- Joins a boom with two lift rotors to the underside of a drone's left wing.
- Datum: boom line, 390 from the aircraft's centre; y aft from the front boom screw; z from the chord plane.
- Wing there: chord from y -70 to 174, 1 mm plastic skins, glued on.
- Two metal collars, 11 diameter with flanges 18 x 2.5, stand upright at y 0 and 110, the rear one 2.7 inboard. Flange undersides at z 19.5 and 8.9.
- One rotor alone at 57 N pushes a collar up with 250 N, or pulls one down with 195 N.
- Carbon tubes: 22 at y 22, z 8, ending 13 outboard, loaded with 280 N in a gust; 14 at y 62, z 5.5, passing through. Both must slide, as the skins grow with heat.
- Floating socket, 31 x 11 x 10, facing down at y -42, z -9; leads arrive from inboard.
- Aileron lead passes at y 95, z 6.
- 40 a year.

The rotor's force enters at two points and must reach both skins, so I make a box, 31 mm wide and open at its rear end, in sintered PA12. Its side walls are 1.6 mm thick and its glued top and bottom 0.9.

At each collar a 5 mm cross web joins the side walls. The flange sits on it: 195 N on a ring of 156 mm² is 1.2 MPa. Upward loads go through the collar's glued shank. At the front that is about 27 mm long, so 250 N gives under 0.3 MPa of shear. At the rear it is only 12 mm, where even 250 N would give 0.6 MPa.

Both tube holes have 0.2 mm of play and no glue, so the rib slides with the skins. The larger tube's 280 N on 28 mm of bore is under 0.5 MPa.

The socket's frame seats on a shoulder from below, and the socket floats inside it. A window in the inboard wall lets its leads in, and a 9 mm hole passes the aileron's. Further holes let the powder out.

The model, in CadQuery:

```python
"""Left boom rib."""

import math
import cadquery as cq

WING_WALL = 1.0
NYLON, NYLON_THIN = 1.2, 0.9  # printed walls
SEAM = 0.16  # bond line between two shells
WING_BOND = 0.12
SLIP = 0.2  # play of the tubes, the collars and the socket's frame in their seats
WING_Z, ROOT_X, TIP_X = 226, 118, 1150  # the upturned tip is a piece of its own
ROOT_EDGES, TIP_EDGES = (-108, 162), (38, 208)  # y of the leading and the trailing edge
UPPER = [(0, 0), (0, 0.05), (0.12, 0.115), (0.42, 0.14), (0.72, 0.07), (1, 0)]  # poles of the section, in chords
LOWER = [(0, 0), (0, -0.04), (0.1, -0.045), (0.4, -0.036), (0.72, -0.022), (1, 0)]
JOINER = (22, 8)
SLEEVE_D = 22
SLEEVE_END = 403
SPAR = (62, 5.5)
SPAR_D = 14
PLUG = (31, 11, 10)
PLUG_AT = (-36, 8)
PLUG_FLOAT = 0.8
FRAME_WALL = 1
LEAD = (95, 6)  # way of the aileron servo's lead
GROWTH = 1  # the boom rib moves so far with the skins along the carbon tubes, which are bonded in the root rib only
BOOM_X, TOE = 390, 1.4  # the booms spread toward the front
TUBE_Z = 193.5
TUBE_CLIMB = 1.5
BOOM_RIB_W, BOOM_SCREWS = 31, {"front": 0, "rear": 110}  # y of each M5 screw along the boom
COLLAR_SHANK = 11
COLLAR_FLANGE = (18, 2.5)
FLANGE_TOPS = {"front": 31, "rear": 17.5}
HARD_TOP = 23.5
CROSS_WEB = 5
BOOM_PLUG_Y, BOOM_PLUG_Z = -42, -9


def spanwise(d, at, x0, x1):
    return cq.Workplane("YZ", origin=(x0, *at)).circle(d / 2).extrude(x1 - x0)


def upright(d, at, z0, z1):
    return cq.Workplane("XY", origin=(*at, z0)).circle(d / 2).extrude(z1 - z0)


def foil_point(poles, t, nose, tail, inset=0.0):
    """y and z on one side of an aerofoil, so far under its skin."""
    side = math.copysign(1, poles[1][1])
    net = [(nose + u * (tail - nose), v * (tail - nose)) for u, v in poles]

    def mix(pts):
        n = len(pts) - 1
        return [sum(math.comb(n, i) * t ** i * (1 - t) ** (n - i) * p[c] for i, p in enumerate(pts)) for c in (0, 1)]

    (y, z), (dy, dz) = mix(net), mix([(b[0] - a[0], b[1] - a[1]) for a, b in zip(net, net[1:])])
    step = side * inset / math.hypot(dy, dz)
    return y + step * dz, z - step * dy


def foil_side(x, poles, nose, tail, inset=0.0, upto=1.0):
    ts = [k / 16 for k in range(17)]
    points = [cq.Vector(x, *foil_point(poles, t * upto, nose, tail, inset)) for t in ts]
    return cq.Edge.makeSpline(points, parameters=ts)


def foil(x, nose, tail, inset=0.0, upto=1.0):
    """A whole aerofoil across x; upto ends it short of the trailing edge."""
    top, bottom = (foil_side(x, poles, nose, tail, inset, upto) for poles in (UPPER, LOWER))
    return cq.Wire.assembleEdges([top, cq.Edge.makeLine(top.endPoint(), bottom.endPoint()), bottom])


def wing_edges(x):
    t = (x - ROOT_X) / (TIP_X - ROOT_X)
    return [a + t * (b - a) for a, b in zip(ROOT_EDGES, TIP_EDGES)]


RIB_INSET = WING_WALL + WING_BOND - SEAM / 2


def wing_room(x0, x1, more=0.0, upto=0.88):
    """What fits between the wing's skins."""
    sections = [foil(x, *wing_edges(x), inset=RIB_INSET + more, upto=upto) for x in (x0, x1)]
    return cq.Workplane(obj=cq.Solid.makeLoft(sections, True))


COLLAR_AT = {end: (BOOM_X - y * math.sin(math.radians(TOE)), y * math.cos(math.radians(TOE))) for end, y in BOOM_SCREWS.items()}

BOOM_PLUG = cq.Plane(origin=(BOOM_X, BOOM_PLUG_Y, BOOM_PLUG_Z), xDir=(0, 1, 0), normal=(0, 0, -1))


def around(more, z0, z1):
    """A plug's section, so much larger each way."""
    return (
        cq.Workplane(BOOM_PLUG)
        .workplane(offset=z0)
        .rect(PLUG[0] + 2 * more, PLUG[1] + 2 * more)
        .extrude(z1 - z0)
    )


def tube_z(y):
    return TUBE_Z + y * math.tan(math.radians(TUBE_CLIMB))


COLLAR_Z = {end: tube_z(y) + HARD_TOP - WING_Z for end, y in BOOM_SCREWS.items()}  # where a collar stands on its hardpoint


def make_left_boom_rib():
    """x runs outboard from the aircraft's centre, so the boom line lies at x = 390.
    The collars' flanges lie on two cross webs, which reach the side walls."""
    x0, x1 = BOOM_X - BOOM_RIB_W / 2, BOOM_X + BOOM_RIB_W / 2
    seats = [(at, COLLAR_Z[end] + FLANGE_TOPS[end] - COLLAR_FLANGE[1]) for end, at in COLLAR_AT.items()]

    hollow = (
        wing_room(x0 + 1.6, x1 - 1.6, NYLON_THIN, 0.9)
        .cut(spanwise(SLEEVE_D + 3, JOINER, x0, x1))
        .cut(spanwise(SPAR_D + 3, SPAR, x0, x1))
        .cut(around(PLUG_FLOAT + FRAME_WALL + 1.3, -PLUG[2] - NYLON, 5))
    )
    for at, seat in seats:
        web = cq.Workplane("XY", origin=(BOOM_X, at[1], -20)).rect(BOOM_RIB_W, CROSS_WEB).extrude(60)
        hollow = (
            hollow.cut(upright(COLLAR_SHANK + 4, at, -20, 40))
            .cut(upright(COLLAR_FLANGE[0] + 3, at, seat - 2.5, 40))
            .cut(web)
        )

    # a rounded opening for the plug, through the inboard wall
    window = (
        cq.Workplane("YZ", origin=(x0 - 2, PLUG_AT[0] + 1, 9))
        .rect(18, 14)
        .extrude(4)
        .edges("|X")
        .fillet(3)
    )
    rib = (
        wing_room(x0, x1, 0.025)
        .cut(hollow)
        .cut(spanwise(SLEEVE_D + SLIP, JOINER, x0, SLEEVE_END + GROWTH))
        .cut(spanwise(SPAR_D + SLIP, SPAR, x0, x1))
        # takes the frame of a floating socket, down to a shoulder
        .cut(around(PLUG_FLOAT + FRAME_WALL + SLIP / 2, -PLUG[2], 5))
        .cut(around(PLUG_FLOAT + SLIP / 2, -PLUG[2] - 2, 0))
        .cut(window)
        .cut(spanwise(9, LEAD, x0, x1))
        # ways out for the powder
        .cut(spanwise(5, (11, -3), x0, x1))
        .cut(spanwise(9, (43, 8), x0, x1))
        .cut(spanwise(10, (-17, 10), x1 - 2, x1))
    )
    for at, seat in seats:
        rib = rib.cut(upright(COLLAR_SHANK + SLIP, at, -20, 40)).cut(upright(COLLAR_FLANGE[0] + 0.4, at, seat, 40))
    return rib


result = make_left_boom_rib()
```
